On a switch cover, a steel lug has an eye big enough for several padlocks. With only one fitted, the shackle would have too much room. Please design a swinging piece that narrows the eye to one 6.35 mm shackle and turns up out of the way when more are needed.

Take the rivet it hangs on as the datum. The rivet's shoulder is 4 mm across and 2.2 mm long, and is shared with a wave washer, 0.5 mm thick when flat. The eye is a slot 19 mm long (front to back) and 11 mm high, its centre 9 mm below the rivet and 0.5 mm behind it. The cover's face is 15 mm behind.

Someone forcing the knob may push the shackle up with 100 N. Indoors, 4,000 a year.

A round disc hung off-centre covers the eye when down and clears it when turned over. It is 29.5 mm across, with its rivet hole 10 mm above the middle. Down, it covers the whole slot. Up, its edge hides only the top 1.3 mm. With a radius of 14.75 mm it just misses the cover's face in both positions, and turned further its rim runs into the cover, which stops it.

The shackle's hole is 7.5 mm, 4 mm forward of the middle, and lies wholly inside the eye. A second hole of 3.5 mm and a small pressed pip complete the disc.

Sheet 1.5 mm thick leaves 0.7 mm on the rivet for the wave washer, whose friction holds the disc where it is put. The 100 N push bears on the rivet with 100 / (4 x 1.5) = 17 MPa, so mild DC01 will do, stamped and zinc plated.

The model, in build123d:

```python
"""Padlock disc. Narrows the lug's eye to one shackle; swung up, it leaves room for three. Origin: the rivet, on the face toward the lug."""

from build123d import *

LIGHT_T = 1.5
DISC_D = 29.5
DISC_DROP = 10
DISC_BORE = 4.2
DISC_HOLES = ((-4, 7.5), (5.5, 3.5))  # y from the middle, d: the larger takes a 6.35 shackle
DISC_PIP_AT, DISC_PIP_D, DISC_PIP_H = (2, -18.5), 3, 1


def side(x):
    """Sketch plane (y, z) at x, facing right."""
    return Plane.YZ.offset(x)


def emboss(plane, top_d, height):
    """A round emboss with 45 degree walls that stands on plane."""
    with BuildPart() as cone:
        with Locations(plane):
            Cone(top_d / 2 + height, top_d / 2, height, align=(Align.CENTER, Align.CENTER, Align.MIN))
    return cone.part


with BuildPart() as disc:
    with BuildSketch(side(0)):
        with Locations((0, -DISC_DROP)):
            Circle(DISC_D / 2)
        Circle(DISC_BORE / 2, mode=Mode.SUBTRACT)
        for y, d in DISC_HOLES:
            with Locations((y, -DISC_DROP)):
                Circle(d / 2, mode=Mode.SUBTRACT)
    extrude(amount=-LIGHT_T)
    add(emboss(Plane((-LIGHT_T, *DISC_PIP_AT), z_dir=(-1, 0, 0)), DISC_PIP_D, DISC_PIP_H))
    add(emboss(Plane((0, *DISC_PIP_AT), z_dir=(-1, 0, 0)), DISC_PIP_D, DISC_PIP_H), mode=Mode.SUBTRACT)

result = disc.part
```
